A pool robot sucks water and dirt up through a throat in its debris tray. This part must open with the flow and close the throat when the pump stops, so the dirt stays in.

Measured from the centre of the throat's top, which is flat and level:
- Throat: oval opening 119.5 × 29 mm; its rim is 125.5 × 35 mm outside
- Clamping bar: 120 × 9 mm, parallel to the long axis, its centreline 25 mm behind the centre
- The bar rests on three posts, 5.6 mm across and 1.25 mm high, at 0 and ±44 mm along it
- The posts stand on a rib under the bar's centreline, 124 mm long and about 2 mm wide, with a boss 6.8 mm across under each post; the tops of rib and bosses are level with the throat's rim
- Filter screen 36.5 mm above the rim; opening angle about 70°
- Flow about 7 m³/h upward; it closes by its own weight under water
- Chlorinated or salted water, sand and leaves
- 50,000 a year

A flap that bends needs no hinge pin for sand to jam. I cut it as one flat leaf from 1.5 mm EPDM sheet, which stands chlorine and is heavier than water, so it falls shut.

The posts leave 1.25 mm under the bar. The sheet is therefore squeezed by 0.25 mm, a sixth of its thickness, and the screws can't crush it further. Three 6 mm holes clear the posts by 0.2 mm all round and locate the leaf.

It is 126 mm wide and reaches 19.5 mm ahead of the throat's centre, 2 mm past the rim. The front corners are cut back to follow the oval, which leaves less rubber to lift. From the bar's front edge the leaf is 40 mm long. It starts to bend a few millimetres ahead of the bar, so at 70° its tip rises about 35 mm and stays just under the screen.

CAD program (CadQuery, mm):

```python
"""Inlet flap, placed as in the robot: the centre of the throat's top is at (0, 3, 26), y runs backward to the bar and z up."""

import cadquery as cq

INLET_Y = 3
NECK_Z = 26
BAR_Y = INLET_Y + 25
BAR_SPACER = 5.6
INLET_FLAP_T = 1.5
BAR_SCREWS = [(x, BAR_Y) for x in (-44, 0, 44)]


flap = (
    cq.Workplane("XY", origin=(0, 0, NECK_Z))
    .polyline([(-63, INLET_Y + 31), (-63, INLET_Y - 11), (-30, INLET_Y - 19.5), (30, INLET_Y - 19.5), (63, INLET_Y - 11),
               (63, INLET_Y + 31)])
    .close()
    .extrude(INLET_FLAP_T)
    .edges("|Z and (not(<Y or >Y))").fillet(6)
    .edges("|Z and <Y").fillet(60)
    .edges("|Z and >Y").fillet(3)
    .faces(">Z").workplane(origin=(0, 0, 0))
    .pushPoints(BAR_SCREWS)
    .hole(BAR_SPACER + 2 * 0.2)
)

result = flap
```
